- Datum: the flat end wall of a 32 mm blind bore, on which this piston stops with the rod in. It travels 10.2 forward.
- Rod stub: M8 x 1, its tip 0.5 from the datum; a 9.97 mm pilot ends 11.8 from it. The pilot carries an O-ring 7.5 x 1.5, centred 14.3 from the datum, which seals against this part. Tightening torque is 8 N m, with only this part's rear face within reach.
- A clamping ring, 28 mm in diameter, seats 17 ahead.
- To be carried: rubber seal 32 x 24 x 2.8, split guide ring 32 x 29 x 4, brittle ring magnet 30 x 21 x 3.
- Air holes, 2.5 mm wide, enter the bore at 1.5 and 28.5. The seal may not cross them, and the rear one must stay open.
- Loads: 804 N forward, 603 N back, 992 N sideways at the guide ring. The rod's other bearing is a fixed bush, centred 38 ahead.
- Yearly need: 1,000.

Everything but two spanner holes is round about one axis, so the piston is turned from 6061-T6 bar. Lands, grooves, pilot and thread are cut in one chucking, which keeps them concentric.

The body is 31.5 mm in diameter, 0.25 mm clear of the bore a side, so the guide ring carries the side load. The ring's groove is at the rear, far from the rod's bush, which keeps the bearing reactions low.

A 16 mm hub, 0.5 mm high, makes the stop and lets air spread behind the piston. The first 3 mm are reduced to 28 mm; the rear air hole ends at 2.75 mm and stays open.

The seal goes on from the front, before the magnet: a separate fitting cone stretches it from 24 to 30.6 mm, and a 20 degree ramp leads it on from there. The magnet's seat leaves 0.2 mm of end play, so that the clamping ring does not crush it. Two 3.2 mm holes on a 22 mm circle take a pin spanner.

The part in OpenSCAD (millimetres):

```openscad
// Piston.

$fn = 96;

BORE = 32;
LEAD_IN_ANGLE = 20;
LEAD = 0.5;  // lead-in chamfers
BREAK = 0.3;  // broken edges
PISTON = BORE - 0.5;
PISTON_LENGTH = 17;
STOP_HUB = 16;
STOP_HEIGHT = 0.5;
SKIRT = 28;  // the skirt leaves the rear orifice open
SKIRT_LENGTH = 3;
WEAR_AT = 3.9;  // 22 from the bush with the rod out
WEAR_WIDTH = 4;
WEAR_GROOVE = 29;
PISTON_SEAL_AT = 8.8;
PISTON_SEAL_WIDTH = 3;
PISTON_SEAL_GROOVE = 24;
PISTON_RAMP = 1.3;  // the piston seal slides on over it
MAGNET_BORE = 21;
MAGNET_WIDTH = 3;
MAGNET_PLAY = 0.2;
PILOT = 10;
PILOT_DEPTH = 5.5;
STUB = 8;
PIN_HOLE = 3.2;  // for a spanner with 3 mm pins
PIN_DEPTH = 3.5;
PIN_CIRCLE = 22;

// The face that is revolved about z, from (diameter, z) points.
module half_section(points) {
    polygon([for (p = points) [p[0] / 2, p[1]]]);
}

module ring_section(outside, inside, start, width) {
    translate([inside / 2, start])
        square([(outside - inside) / 2, width]);
}

MAGNET_HUB = MAGNET_BORE - MAGNET_PLAY;
MAGNET_AT = PISTON_LENGTH - MAGNET_WIDTH - MAGNET_PLAY;
PISTON_OUTSIDE = [
    [STOP_HUB, 0],
    [STOP_HUB, STOP_HEIGHT],
    [SKIRT - 2 * LEAD, STOP_HEIGHT],
    [SKIRT, STOP_HEIGHT + LEAD],
    [SKIRT, SKIRT_LENGTH],
    [PISTON - 2 * BREAK, SKIRT_LENGTH],
    [PISTON, SKIRT_LENGTH + BREAK],
    [PISTON, MAGNET_AT - PISTON_RAMP],
    [PISTON - 2 * PISTON_RAMP * tan(LEAD_IN_ANGLE), MAGNET_AT],
    [MAGNET_HUB, MAGNET_AT],
    [MAGNET_HUB, PISTON_LENGTH - BREAK],
    [MAGNET_HUB - 2 * BREAK, PISTON_LENGTH]
];
PISTON_INSIDE = [
    [PILOT + 2 * LEAD, PISTON_LENGTH],
    [PILOT, PISTON_LENGTH - 2 * LEAD],
    [PILOT, PISTON_LENGTH - PILOT_DEPTH],
    [STUB, PISTON_LENGTH - PILOT_DEPTH],
    [STUB, 0]
];

module piston() {
    difference() {
        rotate_extrude()
            difference() {
                half_section(concat(PISTON_OUTSIDE, PISTON_INSIDE));
                ring_section(BORE, PISTON_SEAL_GROOVE, PISTON_SEAL_AT, PISTON_SEAL_WIDTH);
                ring_section(BORE, WEAR_GROOVE, WEAR_AT, WEAR_WIDTH);
            }
        for (angle = [0, 180])
            rotate([0, 0, angle])
                translate([PIN_CIRCLE / 2, 0, 0])
                    cylinder(h = PIN_DEPTH, d = PIN_HOLE);
    }
}

piston();
```
